The camera yoke of a drone's gimbal hangs from a shaft that turns endlessly. Heights are upward from the top face of the yoke's bridge.

- The bridge has a 16 mm bore and four 2.8 mm screw holes on a 27 mm circle.
- A housing begins at 5 mm. It holds a lip seal for a 24 mm shaft (5.4 to 9.4), a bearing of 20 mm bore (10 to 17) and one of 17 mm bore (33.5 to 38.5).
- A motor rotor, 17 mm bore and 10 long, sits from 20 to 30.
- A ring nut, M16 × 0.75 and 4 high, presses on the upper bearing to preload the pair.
- A 12.5 mm slip ring capsule and its leads go inside the shaft.
- In a landing the bearings push back with about 1,020 N below and 750 N above.
- Salt spray; 400 a year; as light as possible.

Every seat must run true to the others, so the shaft is turned from bar. Aluminium 6061-T6 keeps it light, and anodising protects it from salt.

A 13 mm bore clears the capsule. The worst bending stress is at the step above the lower bearing: 750 N × 16 mm = 12 N m on a 17 mm tube with that bore, about 38 MPa.

The diameters fall from 24 to 20, 17 and 16 mm, so everything slides on from the top. The lower bearing rests on a 23 mm shoulder, against which the nut preloads the pair. A cone of about 20 degrees leads from there to the seal's land and spares the lip. The bearing seat is 0.03 mm under size for retaining compound.

Below, a 34 mm flange, 4.5 mm thick, has four M2.5 threads, and a 3 mm pilot centres the bridge.

CAD program (CadQuery, mm):

```python
"""Pan shaft."""

import cadquery as cq

PAN_PILOT = 16
PAN_FLANGE_D = 34
PAN_FLANGE_T = 4.5
PAN_FLANGE_PCD = 27
PAN_BORE = 13
MAIN_BEARING = (20, 27, 4)
BEARING_Z = 5
PAN_BEARING, TOP_BEARING, PAN_SEAL = (20, 32, 7), (17, 26, 5), (24, 32, 4)  # 6804 and 6803: in a landing they carry the stowed yoke and head, which overhang them
STATOR_STACK = 6
ROTOR_BORE = 17
ROTOR_L = 10
HOUSING_Z = 5
HOUSING_L = 26.5
STATOR_SEAT = 14
NUT_D = 16
NUT_H = 4
BOND = 0.03
CAP_Z, PAN_STATOR_SEAT = HOUSING_Z + HOUSING_L, STATOR_SEAT + PAN_BEARING[2] - MAIN_BEARING[2]
TOP_BEARING_Z = 2
NUT_Z = CAP_Z + TOP_BEARING_Z + TOP_BEARING[2]


def turned(profile):
    """A (diameter, z) profile revolved about z."""
    return cq.Workplane("XZ").polyline([(d / 2, z) for d, z in profile]).close().revolve(360, (0, 0), (0, 1))


def journal(z, land, bore, stator_seat):
    """From the outer end of the housing: seal land with a 20 degree cone for the lip, bearing seat and the rotor's seat."""
    bearing, rotor = z + BEARING_Z, z + stator_seat - (ROTOR_L - STATOR_STACK) / 2
    return [(land, bearing - 1.4), (land - 1, bearing), (bore - BOND, bearing), (bore - BOND, rotor - 0.4), (bore - 0.8, rotor), (ROTOR_BORE - 0.02, rotor)]


THREAD_Z, SHAFT_TOP = NUT_Z - 0.3, NUT_Z + NUT_H + 0.5
PAN_SHAFT_OUTSIDE = [(PAN_PILOT - 0.8, -3), (PAN_PILOT - 0.04, -2.6), (PAN_PILOT - 0.04, 0), (PAN_FLANGE_D, 0), (PAN_FLANGE_D, PAN_FLANGE_T), (PAN_SEAL[0], PAN_FLANGE_T),
                     *journal(HOUSING_Z, PAN_SEAL[0], PAN_BEARING[0], PAN_STATOR_SEAT),
                     (ROTOR_BORE - 0.02, THREAD_Z), (NUT_D - 1.1, THREAD_Z), (NUT_D - 1.1, THREAD_Z + 1.3), (NUT_D, THREAD_Z + 1.3), (NUT_D, SHAFT_TOP - 0.5), (NUT_D - 1, SHAFT_TOP)]

shaft = turned(PAN_SHAFT_OUTSIDE + [(PAN_BORE, SHAFT_TOP), (PAN_BORE, -3)])  # M16 x 0.75 at the top
screws = cq.Workplane("XY").polarArray(PAN_FLANGE_PCD / 2, 45, 360, 4).circle(2.5 / 2).extrude(PAN_FLANGE_T)  # M2.5

result = shaft.cut(screws)
```
